- Hangs one end of a drone's cargo beam on an airframe member.
- Datum: the beam tube's end face and axis; x outward, z up, y along the member.
- Member: 34 to 34.5 mm wide, up to 59.5 high, centred at x 20.75, top at z 21.5; touched only through 0.5 mm rubber.
- Tube plug: 8 mm pilot, 2.5 long, on the axis; M3 threads at z 9.7, y 0 and at z −8.9, y ±3.8, screwed from the member's side.
- Gate: closes the space below and outside, 50 mm long. It turns on a 3 mm pin at x −0.5, z −40, meets this part at z −5.5, and must stop when open 140 degrees. Its knuckles leave 24.6 mm free in the middle.
- Catch plate for the gate's latch: outside, M3 at z 13.3, y ±5.6.
- Load: 196 N down at the tube.
- Rain, spray. 1,000 a year.

The load should rest on the member, not on the latch, so the frame is a hook: a long wall at the tube, a top, and a short leg down to the gate's seam. With the load at the member's far edge the 3 mm top sees 196 × 36.5/75 = 95 MPa, well within 6061-T6.

The section is constant and the yearly need is some 50 m of it, so it is extruded and sawn to 50 mm. The die also forms the hinge knuckle, the nib that stops the gate at 140 degrees, and a small ramped lip that leads the member past the edge of the rubber.

Milling leaves a knuckle 24 mm wide. Only its middle 8 mm grips the pin; the rest is bored to 3.1 mm. Two plug screws lie below the short leg and are reached before the gate and the rubber go on. The third is reached through a 7 mm hole in the leg, which the catch plate then mostly covers.

CAD program (CadQuery, mm):

```python
"""Clamp frame."""

import math
import cadquery as cq

PILOT_D = 8
PLUG_SCREW_R, PLUG_SCREW_SPREAD, ACCESS_D = 9.7, 23, 7  # two screws under the frame's short leg, one through it
CLAMP_W, CLAMP_DEPTH, CLAMP_WALL = 41.5, 50, 3
CLAMP_TOP, CLAMP_SPLIT = 25, -5.5
HINGE_X = -0.5
HINGE_Z = -40
HINGE_BORE, HINGE_RELIEF = 3.1, 8  # the pin is gripped in the middle third of the frame's knuckle only
FRAME_KNUCKLE_R = 3.5
FRAME_KNUCKLE_W = 24
NIB_REACH = 4.6
GATE_ROOT_UNDER = -1.6
GATE_OPEN = 140  # gate and latch swing clear of the frame's mouth
MOUTH_LIP, MOUTH_RAMP, MOUTH_H = 0.4, 1, 1.3  # leads the member past the edge of the short leg's liner
KEEPER_SCREW_Z = 18.8
KEEPER_SCREW_Y = 5.6
CLEAR = {2: 2.4, 2.5: 2.9, 3: 3.4}
PRESS_3 = 2.98  # a hole that grips a 3 mm pin
EDGE = 0.4  # lead-ins and broken edges
SINK = 2.24  # ISO 10642 head, in screw diameters


def polar(r, angle):
    return r * math.cos(math.radians(angle)), r * math.sin(math.radians(angle))


PLUG_SCREWS = [polar(PLUG_SCREW_R, a) for a in (0, 180 - PLUG_SCREW_SPREAD, 180 + PLUG_SCREW_SPREAD)]  # up, across


def frame_section():
    """The extruded hook that hangs on the airframe, with the hinge's knuckle and its stop nib."""
    inner, under = CLAMP_W - CLAMP_WALL, CLAMP_TOP - CLAMP_WALL
    hook = (
        cq.Workplane("XZ")
        .polyline([
            (0, HINGE_Z), (CLAMP_WALL, HINGE_Z), (CLAMP_WALL, under), (inner, under), (inner, CLAMP_SPLIT + MOUTH_H),
            (inner - MOUTH_LIP, CLAMP_SPLIT + MOUTH_H), (inner - MOUTH_LIP + MOUTH_RAMP, CLAMP_SPLIT),
            (CLAMP_W, CLAMP_SPLIT), (CLAMP_W, CLAMP_TOP), (0, CLAMP_TOP),
        ])
        .close()
        .extrude(CLAMP_DEPTH / 2, both=True)
        .edges(cq.selectors.BoxSelector((CLAMP_WALL - 1, -1, under - 1), (inner + 1, 1, under + 1)))
        .fillet(1.5)
        .edges("|Y and >Z")
        .fillet(1)
    )
    across, up = polar(1, -GATE_OPEN)
    hinge = cq.Plane(origin=(HINGE_X, 0, HINGE_Z), xDir=(across, 0, up), normal=(0, -1, 0))
    knuckle = cq.Workplane(hinge).circle(FRAME_KNUCKLE_R).extrude(CLAMP_DEPTH / 2, both=True)
    nib = (
        cq.Workplane(hinge)
        .moveTo(0, GATE_ROOT_UNDER)
        .lineTo(NIB_REACH - 0.4, GATE_ROOT_UNDER)
        .tangentArcPoint((0.4, -0.4))
        .lineTo(NIB_REACH, -FRAME_KNUCKLE_R + 1.2)
        .tangentArcPoint((-1.2, -1.2))
        .lineTo(0, -FRAME_KNUCKLE_R)
        .close()
        .extrude(CLAMP_DEPTH / 2, both=True)
    )
    return hook.union(knuckle).union(nib)


FRAME_HEEL = HINGE_Z + FRAME_KNUCKLE_R + 0.1  # where the wall ends over the gate's knuckles
KEEPER_SCREWS = [(y, CLAMP_SPLIT + KEEPER_SCREW_Z) for y in (-KEEPER_SCREW_Y, KEEPER_SCREW_Y)]

frame = frame_section().cut(
    cq.Workplane("XY", origin=(0, 0, FRAME_HEEL - 20))
    .pushPoints([(0, side * (FRAME_KNUCKLE_W + CLAMP_DEPTH) / 2) for side in (-1, 1)])
    .box(20, CLAMP_DEPTH, 20, centered=(True, True, False))
)

frame = frame.cut(
    cq.Workplane("XZ", origin=(HINGE_X, 0, HINGE_Z)).circle(PRESS_3 / 2).extrude(CLAMP_DEPTH / 2, both=True)
)
for side in (-1, 1):
    frame = frame.cut(
        cq.Workplane("XZ", origin=(HINGE_X, side * FRAME_KNUCKLE_W / 2, HINGE_Z))
        .circle(HINGE_BORE / 2)
        .extrude(side * HINGE_RELIEF)
    )

outside = cq.Plane(origin=(0, 0, 0), xDir=(0, 1, 0), normal=(-1, 0, 0))
frame = (
    frame.copyWorkplane(cq.Workplane(outside))
    .pushPoints([(0, 0)])
    .cskHole(PILOT_D, PILOT_D + 2 * EDGE, 90, CLAMP_WALL)
    .copyWorkplane(cq.Workplane("YZ", origin=(CLAMP_WALL, 0, 0)))
    .pushPoints([(y, z) for z, y in PLUG_SCREWS])
    .cskHole(CLEAR[3], SINK * 3, 90, CLAMP_WALL)
    .copyWorkplane(cq.Workplane("YZ", origin=(CLAMP_W, 0, 0)))
    .pushPoints([(0, PLUG_SCREW_R)])  # behind the keeper
    .hole(ACCESS_D, CLAMP_WALL)
    .copyWorkplane(cq.Workplane("YZ", origin=(CLAMP_W, 0, 0)))
    .pushPoints(KEEPER_SCREWS)
    .hole(3, CLAMP_WALL)
)

result = frame
```
